The bottom plate of a manipulator's base sits on a flat aluminium shelf and holds the lower ends of two upright pins. Origin: the arm's turning axis, on the shelf; x runs ahead.

- Turning pin: 30 mm, at (0, 0). Anchor pin of the swing cylinder: 20 mm, at (−345, 55).
- The shelf has M12 threads at (15, ±98) and (−230, ±110).
- A matching top plate holds the same pins, with its middle 150 mm above this plate's middle. Two upright aluminium webs, 20 mm thick, join the plates at y = −10 and −66, from x = −330 to −80.
- The shelf is clear from x = −390 to 60 and for y within ±140.

The arm loads its turning axis with 4.7 kN m in any direction within 60° of ahead. It works in sea water. Two are needed a year, one for each arm.

The two plates hold the turning pin as a couple, so each bore takes 4.7 kN m / 0.15 m = 31 kN. In a 20 mm plate the 30 mm pin presses with 31,000 / (30 × 20) = 52 MPa, which 6061-T6 bears easily. Ahead of the bore 24 mm of metal remains.

The outline is a belt drawn round the bolts and the anchor pin, with radii of 20 to 30 mm. It covers what carries load and leaves out the rest. The plate measures 414 × 268 mm and stays on the shelf.

With the arm ahead, the plate tips about its front edge at x = 39. The rear bolts, 269 mm behind, then hold about 9 kN each, little for M12.

The plate is laser-cut with its 13.5 mm bolt holes, and its edges are broken. The two pin holes are bored only after the base is welded, through both plates in line, because welding would pull finished bores out of true.

The part in FreeCAD (millimetres):

```python
"""Base plate."""

import FreeCAD as App
import Part
from FreeCAD import Vector
import math

CLEAR = {3: 3.4, 4: 4.5, 5: 5.5, 6: 6.6, 8: 9, 10: 11, 12: 13.5, 16: 17.5}
BASE_T = 20
BASE_BOLTS = [(15, -98), (15, 98), (-230, -110), (-230, 110)]
AZIMUTH_AXIS = (-345, 55)


def belt(*posts):
    """The outline that runs anticlockwise round circles (x, y, r); a negative r is a hollow curve, and none a sharp corner."""
    posts = [(Vector(p[0], p[1], 0), p[2] if len(p) > 2 else 0) for p in posts]
    following = posts[1:] + posts[:1]
    runs = []
    for (a, ra), (b, rb) in zip(posts, following):
        along, lean = (b - a).normalize(), (ra - rb) / (b - a).Length
        out = along * lean + Vector(along.y, -along.x, 0) * math.sqrt(1 - lean**2)
        runs.append((a + out * ra, b + out * rb, out))
    edges = []
    for (a, b, out), (c, _, next_out), (centre, r) in zip(runs, runs[1:] + runs[:1], following):
        edges.append(Part.LineSegment(a, b).toShape())
        if (c - b).Length > 1e-6:
            middle = centre + (out + next_out).normalize() * r
            edges.append(Part.Arc(b, middle, c).toShape())
    return Part.Face(Part.Wire(edges))


def pegs(points, d, length):
    return [Part.makeCylinder(d / 2, length, Vector(x, y, 0)) for x, y in points]


plate = belt((*BASE_BOLTS[0], 24), (*BASE_BOLTS[1], 24), (*BASE_BOLTS[3], 24), (*AZIMUTH_AXIS, 30), (-335, -70, 20), (*BASE_BOLTS[2], 24)).extrude(Vector(0, 0, BASE_T))
holes = pegs(BASE_BOLTS, CLEAR[12], BASE_T)
holes += pegs([(0, 0)], 30, BASE_T)
holes += pegs([AZIMUTH_AXIS], 20, BASE_T)

result = plate.cut(holes)
Part.show(result)
```
